Our belt guard drops from above over a fixed tube that houses a shaft, so its side sheet has a slot that would leave the belts open to fingers. Please close that slot with a piece fixed to the tube, not to the guard, so that the guard still lifts straight off.

Take the tube's axis as datum. The tube is 60.3 mm outside with a 3 mm wall. The slot is 66 mm wide, centred on the axis and open downward. A beam crosses below with its top 117 mm under the axis, and your piece must not touch it. There is plenty of room outside the guard's sheet; leave 2 mm between the two. Expect vibration, cuttings and the odd knock. One each on 300 machines a year.

The web hangs outside the guard's sheet like a small apron, so it stays on the tube when the guard lifts off. It is 76 mm wide, which covers the 66 mm slot with 5 mm to spare on each side.

Its upper edge is cut out to the tube's own 60.3 mm circle. This saddle centres it on the tube and gives a long curved seam for the weld, its only support. The web can still turn about the tube and slide along it, so a jig must hold it upright and 2 mm clear of the guard's sheet until it is tacked. I chose 3 mm mild steel because it matches the tube's wall, so both sides of the weld heat evenly, and it stands up to knocks.

It reaches from 12 to 109 mm below the axis, leaving 8 mm over the beam. The corners have a 4 mm radius. It is a flat laser-cut blank, coated after welding.

The model, in CadQuery:

```python
"""Guard web."""

import cadquery as cq

T3 = 3.04
CROSS = (-239, 461)
BEAM_Z = 344
HOUSING_D = 60.325
GUARD_SLOT = 66

GUARD_SILL = BEAM_Z + 8


def make_guard_web():
    """Hangs under the shaft's housing tube, and closes the slot in the guard's side.

    Drawn in the machine's side view with y up: the tube's axis is at CROSS, not at the origin, and z = 0 is the middle of the sheet.
    """
    half = GUARD_SLOT / 2 + 5
    housing = cq.Workplane("XY").center(*CROSS).circle(HOUSING_D / 2).extrude(15, both=True)
    return (
        cq.Workplane("XY", origin=(CROSS[0], GUARD_SILL, 0))
        .box(2 * half, CROSS[1] - 12 - GUARD_SILL, T3, centered=(True, False, True))
        .edges("|Z")
        .fillet(4)
        .cut(housing)
    )


result = make_guard_web()
```
